The drain of a drone's 16 L spray tank is closed by a screw cap that carries the suction hose. Design the seal between them.

- The tank's neck is polyethylene, 36 mm outside and 30 mm inside, with a flat rim.
- The cap's bore is 37.0 mm. Screwed home by hand, its flat roof stops 2.6 mm from the rim.
- Liquid stands above it at about 0.03 bar and is drawn out through a 6 mm passage in the cap's centre.
- Farm chemicals and rinsing water, up to 40 °C.
- It should stay in the cap when the cap comes off, so that it is not lost in the field.
- One per drone, 1,000 a year.

Pressure is slight, so the seal needs little force but must make up for small flaws in a polyethylene rim. A soft flat ring does that. I cut it from 3 mm silicone sheet with a steel-rule die; 1,000 a year would not repay a rubber mould for so plain a shape.

In the 2.6 mm gap the sheet is squeezed by 0.4 mm, or 13%. That is light enough to close by hand over a rim 3 mm wide.

The outside is 37.8 mm, 0.8 mm larger than the cap's bore, so that the ring grips there and comes away with the cap. A steel-rule die holds only about ±0.4 mm in soft sheet this thick, so the smallest rings measure 37.4 mm, still 0.4 mm larger than the bore. With an outside of 37.3 mm they would measure 36.9 mm and lie loose. The hole is 27 mm. It reaches 1.5 mm inside the neck all round, so the rim is covered even if the ring sits off centre, and it stays far from the 6 mm outlet. Resistance to each farm chemical still has to be checked.

CAD program (build123d, mm):

```python
"""Outlet gasket."""

from build123d import *

UP = (Align.CENTER, Align.CENTER, Align.MIN)
TANK_WALL = 3  # also the wall of the tank's neck
OUTLET_D = 36
NECK_BEAD = 2.2
CAP_PLAY = 0.5
GASKET_T = 3


def cap_radii(neck):
    """Crest and root of a cap's thread."""
    return neck / 2 + CAP_PLAY, neck / 2 + NECK_BEAD + CAP_PLAY


def gasket_sizes(neck):
    return neck - 2 * TANK_WALL - 3, 2 * cap_radii(neck)[0] + 0.8  # grips in the cap even when the die cuts 0.4 small


neck = OUTLET_D

bore, outside = gasket_sizes(neck)
with BuildPart() as p:
    Cylinder(outside / 2, GASKET_T, align=UP)
    Hole(bore / 2)

result = p.part
```
